Electricians hold this clamp meter in one gloved hand. The back half of its case needs a soft grip that also softens falls.
- x runs from the centre line toward the trigger, y up from the foot, z back from the case's seam.
- The hard shell to be covered is 52.4 mm wide at the seam, and its back lies at z 13.8. Areas left bare stand 1.2 mm higher.
- Leave bare: the battery door (x ±19.6, up to y 89.5); the ratings, below a curve through (−14, 97), (−2, 115.3) and (18.6, 129); and the hand guard above.
- A screwdriver must pass through 5.4 mm wells at (0, 9.5) and (0, 124.5).
- The trigger's slot stays open: x over 14, y over 99.3, z up to 8.2.
- The meter weighs 305 g and falls from 1 m.
- Stay within 90 mm of width.
- Yearly need: 100,000.

A separate sleeve would creep under a glove and would have to be pulled on by hand. This grip is TPE, injected as a second shot over the shell, so it is held over its whole area.

- It is 1.2 mm thick and ends at the shell's step. It lies flush there and offers no edge to peel.
- Four swellings on each side, of 10 mm radius, stand 1.2 mm proud and give the fingers something to hold against.
- It wraps the foot and its corners, where a fall of 0.305 × 9.81 × 1 = 3 J may land.
- On the back it leaves the door and ratings free. Its inner edge sweeps between the ratings and the upper case screw, so it needs a 5.4 mm hole for that screw. The lower one lies in the bare panel, clear of the grip.
- It is cut away at the trigger's slot, where soft material would rub on the trigger.

The part in CadQuery (millimetres):

```python
"""Rear grip."""

import math
import cadquery as cq

HALF_W, FOOT_R, CORNER_R = 27.4, 43, 12
WAIST = [(HALF_W, 96, 100), (25, 119, 120)]  # x, y and radius of each turn of the side
SHOULDER = (28.7, 150)
FACE, EDGE_R, CASE_DRAFT = 15, 4.5, 3  # seam to back and to front
SKIN = 1.2
GUARD_Y = 141.6
GUARD_R = 126
GUARD_W = 8.5
BAND_X, BAND_Y, BAND_END = 21.1, 5.4, 79  # inner edge of the grip
SWOOP = [(29, 133.8), (-5.5, 114.8), (-BAND_X, 72)]
SCALLOP_YS, SCALLOP_R, SCALLOP_H = [25.5 + 14.5 * i for i in range(4)], 10, 1.2
CASE_SCREWS, SCREW_WELL, SCREW_SEAT = [(0, 9.5), (0, 124.5)], 5.4, 2
JAW_IN = 14.3
BASE_H = 8
JAW_PLAY = 0.2
POCKET_Y = 99.3
ZONE_DRAFT = 0.7


def prism(wire, height, taper):
    """The outline from the seam up, narrowing by its draft."""
    return cq.Workplane(obj=wire).toPending().extrude(height, taper=taper)


def rounded(wire, r, *points):
    """The outline with its corners nearest the points rounded."""
    corners = [min(wire.Vertices(), key=lambda v: math.dist(v.toTuple()[:2], p)) for p in points]
    return wire.fillet2D(r, corners)


def footed(half, y):
    """The round foot that starts at height y, as far as half to each side."""
    top = y + FOOT_R - math.sqrt(FOOT_R**2 - half**2)
    return (-half, top), (0, y), (half, top)


def case_outline(inset=0):
    foot = footed(HALF_W, 0)
    side = [*[(x, y) for x, y, _ in WAIST], SHOULDER]
    wire = (
        cq.Workplane()
        .moveTo(*foot[0])
        .threePointArc(foot[1], foot[2])
        .polyline([*side, *[(-x, y) for x, y in side[::-1]]], includeCurrent=True)
        .close()
        .val()
    )
    for x, y, r in [(*foot[2], CORNER_R), *WAIST]:
        wire = rounded(wire, r, (x, y), (-x, y))
    if not inset:
        return wire
    # moved in, in lines and true arcs
    edges = [
        e
        if e.geomType() in ("LINE", "CIRCLE")
        else cq.Edge.makeThreePointArc(e.positionAt(0), e.positionAt(0.5), e.positionAt(1))
        for e in wire.offset2D(-inset, "intersection")[0].Edges()
    ]
    return cq.Wire.assembleEdges(edges)


def case_body(inset=0):
    body = prism(case_outline(inset), FACE - inset, CASE_DRAFT)
    return body.faces(">Z").edges().fillet(EDGE_R - inset)


def lower_panel():
    """The bare panel between the sides of the grip."""
    foot = footed(BAND_X, BAND_Y)
    top = SWOOP[2][1] + 2  # runs into the upper panel
    wire = (
        cq.Workplane()
        .moveTo(*foot[0])
        .threePointArc(foot[1], foot[2])
        .lineTo(BAND_X, top)
        .lineTo(-BAND_X, top)
        .close()
        .val()
    )
    return prism(rounded(wire, 5, foot[0], foot[2]), FACE + 1, ZONE_DRAFT)


def upper_panel():
    """The bare panel under the swoop, open to the right."""
    centre = cq.Edge.makeThreePointArc(*[cq.Vector(*p, 0) for p in SWOOP]).arcCenter()
    r = math.dist(SWOOP[0], (centre.x, centre.y))
    swoop_end = (centre.x - math.sqrt(r**2 - 10**2), centre.y - 10)  # runs into the lower panel
    wire = (
        cq.Workplane()
        .moveTo(*SWOOP[0])
        .threePointArc(SWOOP[1], swoop_end)
        .lineTo(BAND_X - 1, BAND_END - 20)
        .lineTo(BAND_X + 1, BAND_END)
        .lineTo(40, BAND_END)
        .lineTo(40, SWOOP[0][1])
        .close()
        .val()
    )
    return prism(rounded(wire, 2.5, (BAND_X + 1, BAND_END)), FACE + 1, ZONE_DRAFT)


# the case with its finger scallops
grip = case_body()
scallop = cq.Workplane().circle(SCALLOP_R).extrude(FACE - 1.5, taper=4.5).faces(">Z").edges().fillet(5)
for s in (-1, 1):
    for y in SCALLOP_YS:
        grip = grip.union(scallop.translate((s * (HALF_W + SCALLOP_H - SCALLOP_R), y, 0)))

# only the skin stays
grip = grip.cut(case_body(SKIN))

# where the hard shell shows: the panel on its face, and the guard
guard = (
    cq.Workplane(origin=(0, GUARD_Y + GUARD_R, 0))
    .circle(GUARD_R + GUARD_W / 2 + 1.6)
    .extrude(FACE + 1, taper=ZONE_DRAFT)
)
grip = grip.cut(lower_panel()).cut(upper_panel()).cut(guard)

screw_well = (
    cq.Workplane(origin=(*CASE_SCREWS[1], FACE))
    .circle(SCREW_WELL / 2)
    .extrude(SCREW_SEAT - FACE, taper=0.5)
)
grip = grip.cut(screw_well)

trigger_slot = (
    cq.Workplane(origin=(JAW_IN - 0.3, POCKET_Y, 0))
    .rect(50 - (JAW_IN - 0.3), 170 - POCKET_Y, centered=False)
    .extrude(BASE_H + JAW_PLAY, taper=1)
)
result = grip.cut(trigger_slot)
```
